This piece gives a small school robot its face and holds two stick-on eyes, each 15 mm across. It is stuck to the robot by an upright foam pad, 9.8 mm wide and 22.5 mm high; from the middle of that pad, the eyes' own pads, 11 mm wide and 9 mm high, sit on its front at ±11.4 mm and 0.5 mm up. Pupils should be able to use it again as a small plate in other kits, which have 2 mm rods and a 5 mm hole pitch. It bears no load beyond handling, indoors, and 200,000 are needed a year.

Three pads have to be backed: one upright in the middle and one at each side. A cross with 10 mm arms does that with little more than half the plastic of a full 40 x 25 mm plate.

The arms reach 20 mm out, so they show 1.1 mm beyond the eyes. The edges have 1 degree of draft and a 0.3 mm rounding, which still leaves the front of the arms flat for the 9 mm pads.

ABS is chosen because foam tape holds well on it, and it moulds flat and bright at 1.6 mm. Holes of 2 mm in rows at the 5 mm pitch, with more between the rows, let the cross serve as a plate later. A slot in the middle allows some adjustment. The slot and the holes just above and below it are sunk 0.6 mm at the front. The gate is at the end of the upright, away from the eyes.

CAD program (CadQuery, mm):

```python
"""Face cross.

The origin is the middle of the cross, 0.5 mm above the middle of the upright pad.
z = 0 is the back, which sticks to that pad; the front looks to +z, and y is up.
"""

import cadquery as cq

CROSS_W = 40
CROSS_H = 25
CROSS_ARM = 10
CROSS_T = 1.6
CROSS_PITCH = 5
KIT_HOLE = 2
CROSS_SINK_D, CROSS_SINK = 3.5, 0.6


def pair(x, y):
    return [(x, y), (-x, y)]


step = CROSS_PITCH
inner = CROSS_ARM / 2 + 0.1
outline = (
    cq.Sketch()
    .rect(CROSS_W, CROSS_ARM)
    .rect(CROSS_ARM, CROSS_H)
    .clean()
    .vertices(cq.selectors.BoxSelector((-inner, -inner, -1), (inner, inner, 1)))
    .fillet(2)
    .reset()
    .vertices(">X or <X or >Y or <Y")
    .fillet(1.2)
    .reset()
)

rows = [(x, y) for i in (1, 2, 3) for y in (-step / 2, step / 2) for x in (-i * step, i * step)]
middle = [(0, step), (0, -step)]
centres = [*middle, *pair(1.5 * step, 0), *pair(2.5 * step, 0), *pair(3.5 * step, 0)]

result = (
    cq.Workplane("XY")
    .placeSketch(outline)
    .extrude(CROSS_T, taper=1)
    .faces(">Z")
    .edges()
    .fillet(0.3)
    .copyWorkplane(cq.Workplane("XY", origin=(0, 0, CROSS_T)))
    .rarray(step, 4 * step, 2, 2)
    .circle(KIT_HOLE / 2)
    .cutThruAll()
    .pushPoints(rows + centres)
    .circle(KIT_HOLE / 2)
    .cutThruAll()
    .pushPoints([(0, 0)])
    .slot2D(1.2 * step + KIT_HOLE, KIT_HOLE)
    .cutThruAll()
    .pushPoints(middle)
    .circle(CROSS_SINK_D / 2)
    .cutBlind(-CROSS_SINK)
    .pushPoints([(0, 0)])
    .slot2D(1.2 * step + CROSS_SINK_D, CROSS_SINK_D)
    .cutBlind(-CROSS_SINK)
)
```
